A closed circuit breaker hangs on this pawl. It holds the trip lever and rests in turn on a bolt, which the red button turns with less than 50 N.

Datum: the pawl's 10 mm axle, which turns with it. Position: latched.
- The trip lever's flat face bears 25.9 mm behind and 11.5 mm below. It pushes to the rear with 940 N, on a line 9.7 mm from the axle. Once free, it lifts the pawl 9.6°.
- The bolt is 12 mm thick, 57 mm behind and 9 mm above, and cut to half round over a width of 14 mm. Turning it needs a tenth of the force that rests on it.
- A 10 mm pillar, 15 mm in front and 14 mm above, stops the pawl's return.
- The return spring hooks on a 4 mm peg, 14.5 mm from the axle and 50° above straight back.

Yearly quantity: 4,000.

The pawl is a force reducer. The trip lever turns it with 940 x 0.0097 = 9.1 N m. A tail 57.4 mm long brings this down to 9.1 / 0.0574 = 160 N on the bolt, so the button has to overcome only about 16 N of friction.

The tail's corner rests on the round side of the bolt. It ends 0.3 mm short of the bolt's axis, and so slips past the flat once the bolt has turned.

The nose has a 4 mm radius and is 8 mm wide: 940 N presses there with about 1,040 MPa. The tail's corner, rounded to 0.5 mm, sees even more. Soft steel would dent and the latch would creep, so the pawl is of 16MnCr5, case-hardened. It is fine-blanked, since its whole shape lies in one plane.

A short heel in front meets the pillar and ends the pawl's return. In the latched position it stands 0.3 mm below the pillar. A heel that touched there would leave only 0.05 mm between the tail and the bolt. The heel bears 15 mm from the axle and the tail 57 mm, so a heel or pillar that is out by 0.1 mm can raise the tail by 0.1 x 57 / 15 = 0.38 mm: the bolt could then not turn back over it, and the breaker would not latch. The lower heel lets the tail drop by a further 0.3 x 57 / 15 = 1.14 mm, which opens this gap to about 1.2 mm; under load the pawl rises until its tail rests on the bolt. The bore is ground after hardening, and axle and peg are pressed in.

CAD program (build123d, mm):

```python
"""Opening pawl. Drawn latched, with its heel just below the pillar. One spring draws it down and turns the bolt over its tail."""

import math
from build123d import *

PRESS = 0.02
CUT = Mode.SUBTRACT


def polar(centre, radius, angle):
    return (centre[0] + radius * math.cos(math.radians(angle)), centre[1] + radius * math.sin(math.radians(angle)))


def heading(a, b):
    return math.degrees(math.atan2(b[1] - a[1], b[0] - a[0]))


def seen_from(centre, point, angle=0):
    """A point in the frame of a lever that is pivoted at centre and turned by angle."""
    return polar((0, 0), math.dist(centre, point), heading(centre, point) - angle)


def knee(a, from_a, b, from_b, side):
    """The joint of two links from a and b, left (1) or right (-1) of the line from a to b."""
    span = math.dist(a, b)
    return polar(a, from_a, heading(a, b) + side * math.degrees(math.acos((from_a**2 + span**2 - from_b**2) / (2 * from_a * span))))


HUB = (0, 0)
PILLAR = (12, 269)
CORE_T = 8
TRIP = (47, 210)
TRIP_RIM = 36
TRIP_FACE = 80
TRIP_RAKE = 6
OPENING_PAWL, NOSE_R = (27, 255), 4
NOSE_LATCHED = polar(polar(TRIP, TRIP_RIM - 2, TRIP_FACE), NOSE_R, TRIP_FACE + TRIP_RAKE - 90)
PAWL_LIFT = heading(OPENING_PAWL, knee(OPENING_PAWL, math.dist(OPENING_PAWL, NOSE_LATCHED), TRIP, TRIP_RIM + NOSE_R, 1)) - heading(OPENING_PAWL, NOSE_LATCHED)
RESET_SPRING_L = 53
PEG_D = 4
OPENING_BOLT = (84, 264)
CLOSING_BOLT = (14, 229)
BOLT_D = 12
BOLT_GAP = 0.3
HEEL_GAP = 0.3  # below the pillar when latched, so that the tail can drop clear of the bolt
PADDLE_ANGLE = -80
PADDLE_L = 21
PADDLE_T = 5
BOLT_REST = 3
BOLT_HOOKS = polar(OPENING_BOLT, PADDLE_L, PADDLE_ANGLE - BOLT_REST), polar(CLOSING_BOLT, PADDLE_L, PADDLE_ANGLE)
PAWL_ANCHOR = polar(BOLT_HOOKS[0], RESET_SPRING_L + (PEG_D + PADDLE_T) / 2, 155)


def discs(d, *centres, mode=Mode.ADD):
    with Locations(*centres):
        Circle(d / 2, mode=mode)


def holes(d, *centres):
    discs(d, *centres, mode=CUT)


def limb(a, ra, b, rb, mode=Mode.ADD):
    """Two circles and the tangents between them."""
    way, spread = heading(a, b), math.degrees(math.acos((ra - rb) / math.dist(a, b)))
    heel = [polar(a, ra, way + t) for t in (spread, 180, -spread)]
    toe = [polar(b, rb, way + t) for t in (-spread, 0, spread)]
    add(Face(Wire([Edge.make_three_point_arc(*heel), Edge.make_line(heel[2], toe[0]), Edge.make_three_point_arc(*toe), Edge.make_line(toe[2], heel[0])])), mode=mode)


def sector(r0, r1, a0, a1, mode=Mode.ADD):
    """Part of a ring about the origin."""
    outer = [polar(HUB, r1, a) for a in (a0, (a0 + a1) / 2, a1)]
    inner = [polar(HUB, r0, a) for a in (a1, (a0 + a1) / 2, a0)]
    add(Face(Wire([Edge.make_three_point_arc(*outer), Edge.make_line(outer[2], inner[0]), Edge.make_three_point_arc(*inner), Edge.make_line(inner[2], outer[0])])), mode=mode)


def ease(section, r):
    """Rounds the corners that are left on an outline."""
    rim = list(section.face().outer_wire().order_edges())
    kinks = [a @ 1 for a, b in zip(rim, rim[1:] + rim[:1]) if (a % 1).get_angle(b % 0) > 15]
    fillet([v for v in section.vertices() if any((kink - Vector(v)).length < 1e-4 for kink in kinks)], r)


def prism(axis, start, end, section, taper=0, mode=Mode.ADD):
    plane = {"x": Plane.YZ.offset(start), "y": Plane.XZ.offset(-start), "z": Plane.XY.offset(start)}[axis]
    with BuildPart(mode=Mode.PRIVATE) as tool:
        extrude(section.sketch, abs(end - start), dir=(0, 0, 1), taper=taper)
    solid = tool.part if (end > start) != (axis == "y") else tool.part.mirror(Plane.XY)
    add(solid.moved(plane.location), mode=mode)


def blank(t, section):
    """A flat piece, from x = 0 to t."""
    with BuildPart() as part:
        prism("x", 0, t, section)
    return part.part


def pawl_tail(pivot, bolt, way):
    """The arm whose corner rests on the round side of a latch bolt, and passes its flat by turning that way."""
    reach = math.dist(pivot, bolt) - BOLT_GAP
    edge = heading(pivot, bolt) - way * math.degrees(math.asin(BOLT_D / 2 / reach))
    sector(reach - 16, reach, *sorted((edge, edge - way * 10)))
    limb(HUB, 9, polar(HUB, reach - 12, edge - way * 5), 4)


nose, heel = (seen_from(OPENING_PAWL, p) for p in (NOSE_LATCHED, polar(PILLAR, 9 + HEEL_GAP, -90)))
lug = seen_from(OPENING_PAWL, PAWL_ANCHOR, PAWL_LIFT)
with BuildSketch() as flat:
    pawl_tail(OPENING_PAWL, OPENING_BOLT, 1)
    limb(nose, NOSE_R, polar(nose, 12, TRIP_FACE - 15), 5)
    limb(HUB, 8, heel, 4)
    limb(HUB, 8, lug, 5)
    ease(flat, 0.5)
    holes(PEG_D - PRESS, lug)
    holes(10, HUB)

result = blank(CORE_T, flat)
```
